- It passes a robot joint's torque from the gear to the next module, and closes the gear's grease space. Datum: the gear's output face; distances run outward.
- Gear: output ring of 85 mm diameter, standing 10 mm free behind the datum, with twelve M4 threads on a 74 mm circle, the first at 15°, 8 mm deep.
- Next module: parting plane at 10 mm. Its flange has sixteen radial V pockets, 30° flanks, 1.9 mm deep, from 80 mm diameter outward; the one at 0° is 3 mm wider. A V ring grips both flanges on 93 mm rims.
- In the centre: a shaft seal 30 x 4 mm at the datum, and beyond it a fixed tube of 20.5 mm.
- 150 N m in work, 255 N m in an emergency stop.
- Grease inside, splashes outside.
- Make 15,000 a year.

At 255 N m the joint to the gear must not creep. Twelve M4 screws of class 12.9, at an estimated 5.6 kN each, grip 12 x 5,600 x 0.15 x 0.037 = 373 N m by friction. Such preloads, and the teeth's flanks, call for 7075-T6. The flange is turned from bar, then milled and drilled.

A shallow 85 mm recess centres it on the gear's ring. The screw heads sit in counterbores that leave 5.5 mm of metal under them.

Grease could leak out along the screws. So the gear face has a groove 1.5 mm wide and 0.75 mm deep for a 1 mm O-ring, on a 66 mm mean diameter inside the screws. The shaft seal sits in a 30 mm bore, and the tube is bonded into the 20.5 mm bore beyond it.

Sixteen teeth reach 1.3 mm past the parting plane. Their tips clear the pockets' floors, and 0.5 mm stays open between the flat faces, so only the flanks bear.

The part in build123d (millimetres):

```python
"""Large output flange. The gear's output face, the datum, lies at z = -63, and outward is -z."""

import math
from functools import cache
from build123d import *

class Sizes:
    """A named set of sizes."""

    def __init__(self, **sizes):
        vars(self).update(sizes)


SHOULDER_OFFSET = 137.8  # axis 1 to the upper arm's centre line
WRIST_2_OFFSET = 99.7
LARGE = Sizes(
    name="Large", radius=58, port_r=57.5, blend=8, mouth=-67, gap=12,  # housing; gap: the band's groove beyond the mouth
    rim=37, slant=23, crown=65, tilt=8, crown_r=14,  # cap
    post_r=50, posts={45: 25, 135: 15, 225: 15, 315: 25},  # cap screws: angle, length of the standoff under it
    gear_r=55, seat=-34, hat=3, ring=16, race_r=46, spline_r=42.5, pitch_r=31.75, face=-63,  # strain wave unit 25
    cam=(-57, -48), cord=1.5, o_ring=90, face_ring=65, seal_r=18.5, seal_w=4, nose_r=11.5, nose_seal_r=15,  # wave generator's hub and grease seals
    screw=4, screws=12, gear_bolt_r=51, gear_screw=25, output_bolt_r=37, output_screw=12, flange=9.5, sunk=4,
    stator_r=42.5, air_r=31.5, rotor_r=25.5, stack=(-20.5, 2.5), winding=5.5, stator_rim=2.2,  # frameless motor 85 x 23
    journal_r=15, bearing_r=21, bearing_w=7, preload=(35, 41.6, 0.5, 1.2), preload_force=160, end_r=12.5, shaft_bore_r=10.5,
    plate=(9.5, 12, 21), boss_r=48.5, bosses=(60, 120, 240, 300), plate_screw=12, notch=(32, 12),  # bearing plate
    star_t=2, star_root_r=19, pin_r=30, shim=35, slip_spring=(25.3, 35, 0.45, 2.2), slip_force=155, slip_rate=31,  # pin brake, slips at 1.9 N m
    clip=Sizes(t=1.2, groove=23.9, slot=1.3, lug=4.4, back=3, hole=2, wide=4, gap=4.2),  # DIN 471 25 x 1.2
    tube_r=10, tube_wall=1.5, steady_r=13.5, code_r=19,  # cable tube, its steady bearing and the encoder rings
    shaft_socket=(39, 102), spur_socket=(39, 77), port_socket=(36.5, 15), motor_socket=(23.7, 270), socket_pegs=[(9.7, -25.8)], loop=24,  # on the board (radius and angle, or x and y); wires' height over it
    tie_post=(0, 24), tie_post_l=22, notch_post=(49, 9.2), lead_wire="AWG14", lead_pitch=2.6, lead_pins=(2, 3, 4), lead_amps=16.6, lead_l=74, port_tail=34,
    rated=108, peak=150,  # N m; the gear bears 108 on average and 157 at start and stop; the motor gives 157 through it all day
)
SMALL = Sizes(
    name="Small", radius=38.5, port_r=38, blend=6, mouth=-44.5, gap=8,
    rim=24.5, slant=22, crown=56, tilt=0, crown_r=11,
    post_r=30, posts={60: 20, 180: 20, 300: 20},
    gear_r=35, seat=-25.5, hat=2, ring=12, race_r=28, spline_r=25, pitch_r=17.8, face=-45,  # strain wave unit 14
    cam=(-40.5, -34), cord=1, o_ring=55, face_ring=36.5, seal_r=11.5, seal_w=3, nose_r=6.5, nose_seal_r=9.5,
    screw=3, screws=8, gear_bolt_r=32, gear_screw=20, output_bolt_r=22, output_screw=10, flange=7.5, sunk=3.3,
    stator_r=25, air_r=17.5, rotor_r=13, stack=(-12.5, -4.5), winding=4, stator_rim=1.6,  # frameless motor 50 x 8
    journal_r=8.5, bearing_r=13, bearing_w=5, preload=(21.4, 25.6, 0.3, 1), preload_force=60, end_r=7.5, shaft_bore_r=5.5,
    plate=(1, 2.5, 9), boss_r=29.5, bosses=(45, 135, 225, 315), plate_screw=10, notch=(18, 9),
    star_t=1.5, star_root_r=12, pin_r=20, shim=21, slip_spring=(15.2, 21, 0.2, 2.2), slip_force=25, slip_rate=8,  # slips at 0.18 N m
    clip=Sizes(t=1, groove=14.3, slot=1.1, lug=3.6, back=2.2, hole=1.7, wide=3.4, gap=3.3),  # DIN 471 15 x 1
    tube_r=5, tube_wall=1, steady_r=7.5, code_r=13,
    shaft_socket=(27.3, 104), spur_socket=(28.5, 80), port_socket=(20.3, 9.5), motor_socket=(16.8, 228), socket_pegs=[], loop=22,
    tie_post=(0, 17.2), tie_post_l=21, notch_post=(29.5, 7.7), lead_wire="AWG22", lead_pitch=1.8, lead_pins=(1, 2, 3), lead_amps=3.4, lead_l=85, port_tail=30,
    rated=11, peak=28,  # both as the gear bears; the motor gives 16 through it all day
)
LARGE.port = SHOULDER_OFFSET + LARGE.mouth - LARGE.gap
SMALL.port = WRIST_2_OFFSET + SMALL.mouth - SMALL.gap
LARGE.first_output_bolt, SMALL.first_output_bolt = 15, 0  # degrees; the small flange's lie between its radial threads
LEAD_IN = 0.5
SLIP = 0.015
TRACK_RELIEF = 0.025  # a side: the front bearing passes over the shaft seal's track, which keeps within the h11 of DIN 3760
FACE_CORD, FACE_GROOVE_W, FACE_GROOVE_DEPTH = 1, 1.5, 0.75  # O-ring between circular spline and output flange, inside the screws
MAGNET_OVERHANG = 2
SHIM_T = 0.5
CLUTCH_T, LINING_T = 0.5, 0.5
PIN_PROUD = 0.3
STAR_GAP = 0.5
PIN_FLOOR = 1
PIN_ROOM = 0.8
BOARD_T = 1.6
BOARD_POST = 12
CODE_H = 2
CODE_LIP = 0.5
READER_H = 1
READ_GAP = 0.4
HUB_H = 10.5
TUBE_PROUD = 1
TUBE_SEAT = 0.25
TUBE_COLLAR_T = 1
WIDE = Sizes(name="Large", band_r=LARGE.port_r, clamp_r=56, screw_r=50.5, ridge=46.5, nose=44.5, neck=43.5, bore=40, teeth=16)
NECK_L = LARGE.gap / 2
FLANK = 30
FACE_GAP, NOSE_L, RIDGE_FROM, RIDGE_TO = 0.25, 0.9, 2, 2.6
TOOTH_TIP, POCKET_APEX, KEY_TOOTH = 1.3, 1.9, 3  # the key tooth is so much wider than the rest
LARGE.ring_w, SMALL.ring_w = 0.5, 0.8  # sliding rings, which the bands press onto the housings' mouths
LIP_BORE_R = 32.5
LIP_SCREWS = 8
LIP_SCREW_AT = 4
LIP_THREAD = 7
SPIGOT_IN_LIP_R = LIP_BORE_R - SLIP  # a close fit, so that the screws draw the lip down on it
KEY_D = 3
KEY_L = 8
KEY_DEPTH = 4.5
DOWEL_GRIP = 0.02  # off the hole in which a small dowel is pressed
CLEARANCE = {2: 2.2, 3: 3.4, 4: 4.5, 6: 6.6}
COUNTERBORE = {2: 4.3, 3: 6, 4: 7.5}
for j in (LARGE, SMALL):  # the stack along a joint's axis
    j.spring_seat = j.seat + j.seal_w + 0.5
    j.front_bearing = j.spring_seat + j.preload[3]
    j.rotor = (j.stack[0] - MAGNET_OVERHANG, j.stack[1] + MAGNET_OVERHANG)
    j.pin_seat = j.plate[0] + PIN_FLOOR
    j.pin_l = j.plate[2] + PIN_PROUD - j.pin_seat - PIN_ROOM
    j.star = j.plate[2] + PIN_PROUD + STAR_GAP
    j.brake = j.star - LINING_T - CLUTCH_T
    j.brake_spring = j.star + j.star_t + LINING_T + CLUTCH_T
    j.brake_clip = j.brake_spring + j.slip_spring[3] + SHIM_T
    j.board = j.plate[2] + BOARD_POST
    j.board_r = j.gear_r - 1
    j.motor_code = j.board - READER_H - READ_GAP - CODE_H
    j.shaft_top = j.motor_code + CODE_H - CODE_LIP
    j.output_code = j.board + BOARD_T + READER_H + READ_GAP
    j.reader_r = j.code_r - 1.5
    j.tube = (j.face - j.flange - TUBE_COLLAR_T, j.output_code + HUB_H + TUBE_PROUD)
    j.track_r = j.journal_r - TRACK_RELIEF
    j.output_bolts = [j.first_output_bolt + k * 360 / j.screws for k in range(j.screws)]
    j.face_groove_r = (j.face_ring + FACE_CORD) / 2
    j.code_bore_r = j.steady_r + 0.5
    j.nose = j.cam[0] - j.clip.slot - 1.8
    j.shaft_end = j.face - j.seal_w + 0.7
    j.leads = ((j.stator_r - j.stator_rim + j.air_r + 1.3) / 2, 0, j.stack[1] + j.winding)
UP = (Align.CENTER, Align.CENTER, Align.MIN)
FLIP = Rot(180, 0, 0)


def sin(degrees):
    return math.sin(math.radians(degrees))


def cos(degrees):
    return math.cos(math.radians(degrees))


def tan(degrees):
    return math.tan(math.radians(degrees))


def polar(radius, angles):
    """Points on a circle: at the angles given, or so many evenly spaced with none on the x axis."""
    if isinstance(angles, int):
        angles = [(k + 0.5) * 360 / angles for k in range(angles)]
    return [(radius * cos(a), radius * sin(a)) for a in angles]


def contour(*points):
    """(radius, z) points of a turned face; a third number chamfers that corner, the first and last against the end faces."""
    out = []
    for k, (r, z, *size) in enumerate(points):
        if not size:
            out.append((r, z))
            continue
        for near in (points[k - 1] if k else None, points[k + 1] if k + 1 < len(points) else None):
            if near is None:
                out.append((r - size[0], z))
            else:
                share = abs(size[0]) / math.dist((r, z), near[:2])
                out.append((r + (near[0] - r) * share, z + (near[1] - z) * share))
    return out


def turn(outer, inner=None, mode=Mode.ADD, at=Location()):
    """Revolves what lies between two contours, both listed the same way along z."""
    inner = inner or [(0, outer[0][1]), (0, outer[-1][1])]
    with BuildSketch(Plane(at * Plane.XZ.location)) as section:
        with BuildLine():
            Polyline(*outer, *reversed(inner), close=True)
        make_face()
    revolve(section.sketch, Axis.Z.located(at), mode=mode)


def drill(points, d, z_from, z_to):
    with Locations(*[(x, y, min(z_from, z_to)) for x, y in points]):
        Cylinder(d / 2, abs(z_to - z_from), align=UP, mode=Mode.SUBTRACT)


def radial(radius, z):
    """Places of a wrist coupling's screws, with z outward."""
    return [Location(Plane((x, y, z), x_dir=(0, 0, 1), z_dir=(x, y, 0))) for x, y in polar(radius, LIP_SCREWS)]


def spigot_key(z):
    """The foot of the dowel that stands out of a wrist coupling's spigot."""
    return Pos(LIP_BORE_R - KEY_DEPTH, 0, z) * Rot(0, 90, 0)


def tap_spigot(z, depth=LIP_THREAD):
    with Locations(*radial(LIP_BORE_R - depth, z)):
        Cylinder(1.5, depth + 1, align=UP, mode=Mode.SUBTRACT)
    with Locations(spigot_key(z)):
        Cylinder((KEY_D - DOWEL_GRIP) / 2, KEY_L, align=UP, mode=Mode.SUBTRACT)


def flange_contour(c):
    return [(c.nose, FACE_GAP), (c.nose, NOSE_L), (c.ridge, RIDGE_FROM), (c.ridge, RIDGE_TO), (c.neck, RIDGE_TO + (c.ridge - c.neck) * tan(FLANK)), (c.neck, NECK_L)]


@cache
def pockets(c):
    """The V pockets of a flange, as cutters; the one at +x is wider."""
    half = (POCKET_APEX + FACE_GAP) / tan(FLANK)
    with BuildPart() as cutters:
        for k in range(c.teeth):
            key = KEY_TOOTH / 2 if k == 0 else 0
            floor = [(key, POCKET_APEX), (-key, POCKET_APEX)] if key else [(0, POCKET_APEX)]
            with BuildSketch(Plane.YZ.rotated((0, 0, k * 360 / c.teeth)).offset(c.bore - 2)):
                Polygon((-half - key, -FACE_GAP), (half + key, -FACE_GAP), *floor, align=None)
            extrude(amount=c.ridge - c.bore + 3)
    return cutters.part


@cache
def teeth(c):
    with BuildPart() as crown:
        turn([(c.nose, -TOOTH_TIP), (c.nose, FACE_GAP)], [(c.bore, -TOOTH_TIP), (c.bore, FACE_GAP)])
        add(FLIP * pockets(c), mode=Mode.INTERSECT)
    return crown.part


def output_contours(j):
    low, top, skirt = j.face - j.flange, j.face + 2.2, j.spline_r + 3
    seat_r, floor = j.tube_r + TUBE_SEAT, j.face - j.seal_w
    inner = contour((seat_r, low, -0.3), (seat_r, floor), (j.nose_seal_r, floor), (j.nose_seal_r, j.face, LEAD_IN), (j.spline_r, j.face), (j.spline_r, top, -LEAD_IN))
    if j is SMALL:
        return contour((SPIGOT_IN_LIP_R, low, LEAD_IN), (SPIGOT_IN_LIP_R, j.face), (skirt, j.face), (skirt, top, 0.3)), inner
    parting = j.mouth - NECK_L
    outer = [(r, z + parting) for r, z in flange_contour(WIDE)] + contour((skirt, j.face - 1.5), (skirt, top, 0.3))
    return outer, [(WIDE.bore, parting + FACE_GAP), (WIDE.bore, low), *inner]


j = LARGE

low = j.face - j.flange
with BuildPart() as flange:
    turn(*output_contours(j))
    turn(*[[(j.face_groove_r + side * FACE_GROOVE_W / 2, z) for z in (j.face - FACE_GROOVE_DEPTH, j.face)] for side in (1, -1)], Mode.SUBTRACT)
    if j is LARGE:
        add(Pos(0, 0, j.mouth - NECK_L) * teeth(WIDE))
    else:
        tap_spigot(low + LIP_SCREW_AT)
    drill(polar(j.output_bolt_r, j.output_bolts), CLEARANCE[j.screw], low, j.face)
    drill(polar(j.output_bolt_r, j.output_bolts), COUNTERBORE[j.screw], low - NECK_L, low + j.sunk)

result = flange.part
```
